We need the part that shuts a car's ignition switch for life, keeps its rotor in and takes the 11 N with which the contact spring pushes that rotor outward. The glass-filled nylon case has a rim 28.2 mm across; measured inward from the rim, its mouth is 26.2 mm wide and narrows to 26 mm at 0.5 mm, then a 45° step leads to a 25.4 mm bore. The rotor's hub, 11.2 mm across, bears level with the rim, a 6 x 3 mm shaft tail 0.8 mm off centre passes through to it, and outside the rim there is 1.4 mm of room. A return spring round the hub has legs that reach out through a gap in the wall. Seen from outside with the gap at the top, it runs from 7.65 mm right of the axis, where the spring's fixed leg bears, to 8.65 mm left, where the 1 mm lip of a return ring bears on the case, 5.3 mm and more inside the rim. Make 50,000 a year, for up to 80 °C.

The switch is never opened, so the lid can be welded, which saves screws and clips. It is moulded in PA6-GF30, like the case, so the two melt together.

A 1.2 mm flange covers the rim and fits the room outside. Its 8.8 mm hole passes the shaft's tail but is smaller than the rotor's hub, so the hub bears on the flange round it.

A spigot reaches into the case. It is moulded 26 mm across, 0.3 mm a side larger than the bore, so it drops into the mouth and stands on the step. Ultrasound then melts it down the bore by 1.2 mm until the flange seats on the rim. That seat, not the depth of melt, sets the rotor's end play. The finished joint follows the step and has a small bead of melt at its end.

The spigot is cut away on one side for the spring's legs.

CAD program (CadQuery, mm):

```python
"""Switch lid. It shuts the switch and takes the rotor's thrust. Ultrasound shears its oversize spigot into the case until its flange seats on the rim.

Drawn as welded; welded = False gives the lid as moulded.
The switch's axis is y: the case's rim lies at y = 16.2 and its inside toward +y. The spring's legs point to +z."""

import cadquery as cq

PLAY = 0.2
CASE_R = 14.1
CASE_BORE_R = 12.5
CASE_Y = 16.2
CASE_LID_T = 1.2
CASE_LID_HOLE = 8.8
WELD_SHEAR, WELD_LEAD, WELD_TRAVEL, WELD_FLASH = 0.3, 0.5, 1.2, 0.3  # the lid's shear joint: interference a side, lead-in, melt travel and bead of melt
ROTOR_Y = 25.6
COIL_R = 7.05
COIL_WIRE = 1.2
RETURN_T = 1
LEG_X = COIL_R + COIL_WIRE / 2


def spring_notch():
    """The gap in the case's wall, carried on through the spigot. The return spring's fixed leg bears on its +x side; the return ring's lip bears on the other, deeper in than the lid reaches."""
    return (
        cq.Workplane("XY")
        .box(2 * LEG_X + RETURN_T, ROTOR_Y - CASE_Y, 15, centered=False)
        .translate((-LEG_X - RETURN_T, CASE_Y, 5))
    )


WELD_R = CASE_BORE_R + PLAY
SPIGOT_R, SPIGOT_END = WELD_R + WELD_SHEAR, CASE_Y + WELD_LEAD + WELD_TRAVEL
WELD_STEP = [(SPIGOT_R, CASE_Y + WELD_LEAD), (WELD_R, CASE_Y + WELD_LEAD + WELD_SHEAR)]  # the lid's spigot stands on this step until it melts
welded = True

front, hole, end = CASE_Y - CASE_LID_T, CASE_LID_HOLE / 2, SPIGOT_END + WELD_FLASH * welded
seam = [*WELD_STEP, (WELD_R, end)] if welded else [(SPIGOT_R, end)]
lid = (
    cq.Workplane("XY")
    .polyline([(hole + 0.1, front), (CASE_R - 0.1, front), (CASE_R, CASE_Y), (SPIGOT_R, CASE_Y), *seam, (WELD_R - 1.1, end), (WELD_R - 1.2, CASE_Y), (hole, CASE_Y)])
    .close()
    .revolve(360, (0, 0, 0), (0, 1, 0))
    .cut(spring_notch())
)

result = lid
```
